Ahead of a roller with 1,280 mm of bristle, water at up to 8 bar must be spread along the glass by a pipe between two end plates 1,320 apart. Each end is closed by a welded plug with a 5 mm collar and a 9.9 mm spigot 5 long; branch pieces with 8 mm shanks are welded in, and carry 110 degree fan tips that end 47 from the pipe's axis, which stands 151 above the glass when the bristles just touch it, and 118 to 127 at work. The supply tube comes up in the 26 mm between bristles and plate at one end, and the pipe lives outdoors, wet; 400 a year.

The pressure is no problem: 0.8 MPa in a 10 mm bore with 2 mm walls makes 2 MPa of hoop stress. The wall is there for the welds. I saw 14 x 2 tube in 304 stainless, which welds well and doesn't rust, to 1,310, which the two collars bring to 1,320.

The branches point down and 15 degrees forward, away from the roller. With the bristles just touching, each fan is about 310 wide on the glass, so five at 295 overlap and cover more than the bristles. At work a fan shrinks to between 205 and 230 and leaves gaps, which the roller has to wipe over. I accept that rather than add more tips and use more water.

The feed hole sits 645 from the middle, in the space beyond the bristles, and clears the plug's spigot by 1. All six holes are 8 mm and go through one wall only.

The part in build123d (millimetres):

```python
"""Spray bar."""

import math
from build123d import *

SPAN = 660
BAR_D = 14
BAR_WALL = 2
BAR_END = 5
NOZZLES, NOZZLE_TILT = [k * 295 for k in range(-2, 3)], 15
FEED_Y = -645
STEM_D = 8
UP = (0, 0, 1)
FORE = (1, 0, 0)
LEFT = (0, 1, 0)
UNDER = (Align.CENTER, Align.CENTER, Align.MAX)


def at(origin, z=UP, x=None):
    """A place whose z axis points along z."""
    return Location(Plane(origin, x_dir=x or (LEFT if abs(Vector(z).X) > 0.5 else FORE), z_dir=z))


def polar(r, degrees):
    return r * math.cos(math.radians(degrees)), r * math.sin(math.radians(degrees))


def holes(places, d, depth):
    """Cuts plain holes, down from each place."""
    with Locations(*places):
        Cylinder(d / 2, depth, align=UNDER, mode=Mode.SUBTRACT)


BAR_HALF = SPAN - BAR_END
BAR_BRANCHES = [(y, NOZZLE_TILT) for y in (*NOZZLES, FEED_Y)]


def branch(y, tilt, out):
    """A place on the spray bar, which lies along y, looking down and forward by tilt."""
    x, z = polar(1, tilt - 90)
    return at((x * out, y, z * out), (x, 0, z), LEFT)


with BuildPart() as bar:
    with BuildSketch(Plane.XZ):
        Circle(BAR_D / 2)
        Circle(BAR_D / 2 - BAR_WALL, mode=Mode.SUBTRACT)
    extrude(amount=BAR_HALF, both=True)
    holes([branch(y, tilt, BAR_D / 2) for y, tilt in BAR_BRANCHES], STEM_D, BAR_D / 2)

result = bar.part
```
